Three of these hold a small upright air receiver above a steel deck. Datum: the deck, on the receiver's axis; mm.

- The shell is a steel tube, 168 outside with a 3 wall. It starts 142 above the deck, where a girth weld joins it to its dished end. The end's straight skirt runs 12 below that weld.
- Each leg is welded to the shell and must keep off the girth weld and the skirt.
- Pipe connections on the shell's side start 311 above the deck; stay below them. The drain connection hangs under the lower end, and its pipe runs out between two legs, 50 above the deck.
- In the deck one M6 screw per leg, driven from above, sits 104 out from the axis along the leg's radius and 25.5 to one side of it. Its flanged head is 14.2 across.

The receiver weighs less than 10 kg with its fittings, and valves on it are worked by hand every day. 1200 a year.

Each leg carries only about 33 N, so the weld and the screw decide its shape, not strength. It is an L of 4 mm S235, laser cut and folded once.

The upright is 40 mm wide and 230 mm high, and stands edge-on to the shell. Both of its faces can then take a fillet weld, and its width resists a push on the valves. A half-round notch of 12 mm radius, centred 142 mm up, clears the girth weld. But it runs out 130 mm up, just where the skirt ends, so with the notch alone the leg would touch the skirt there with no gap. The upright's inner edge is therefore set back 5 mm from the notch down to 100 mm above the deck, which keeps it 5 mm off the skirt. Above the notch 76 mm of edge is left to weld, and the top stays 81 mm below the pipe connections.

The foot, 45 x 40 mm, turns to one side, where the screw is. Its 7 mm hole lies 23.5 mm from the upright's face, so the 14.2 mm head and a socket spanner have room.

The model, in OpenSCAD:

```openscad
/*
Tank leg. It stands edge-on to the shell, for a fillet weld on each face; a notch clears the girth seam,
and below it the edge is set back from the dished end's skirt.

The origin is the middle of the foot's underside, on the deck; the receiver's axis is at x = -20.5, y = 104.
*/

$fn = 96;

BASE_H = 130;
TANK_Z = 272;
DOME_SKIRT = 12;
LEG_T = 4;
LEG_W = 40;
LEG_H = 230;
LEG_FOOT = 45;
SETBACK = 5;
SETBACK_Z = 100;

LEG_HOLE = [5, 0, LEG_T];

radius = LEG_T;
out = radius + LEG_T;
eps = 0.01;

// Points of an arc about c, from angle a0 to a1
function arc(c, r, a0, a1, n = $fn / 4) =
    [for (i = [0 : n]) let (a = a0 + (a1 - a0) * i / n) c + r * [cos(a), sin(a)]];

// The folded sheet: a foot along x, with a flange rising at -x
module sheet() {
    bend = [out - LEG_FOOT / 2, out];

    rotate([90, 0, 0])
        linear_extrude(LEG_W, center = true)
            polygon(concat(
                [[LEG_FOOT / 2, 0]],
                arc(bend, out, 270, 180),
                [[-LEG_FOOT / 2, LEG_H], [LEG_T - LEG_FOOT / 2, LEG_H]],
                arc(bend, radius, 180, 270),
                [[LEG_FOOT / 2, LEG_T]]
            ));
}

// The notch for the girth seam
module notch() {
    translate([-LEG_FOOT, LEG_W / 2, TANK_Z - BASE_H])
        rotate([0, 90, 0])
            cylinder(r = DOME_SKIRT, h = LEG_FOOT);
}

// The set-back edge, from the notch down, for the skirt
module setback() {
    translate([-LEG_FOOT, LEG_W / 2 - SETBACK, SETBACK_Z])
        cube([2 * LEG_FOOT, 2 * SETBACK, TANK_Z - BASE_H - SETBACK_Z]);
}

difference() {
    sheet();

    translate([LEG_HOLE.x, LEG_HOLE.y, -eps])
        cylinder(d = 2 * 3.5, h = LEG_HOLE.z + 2 * eps);

    notch();
    setback();
}
```
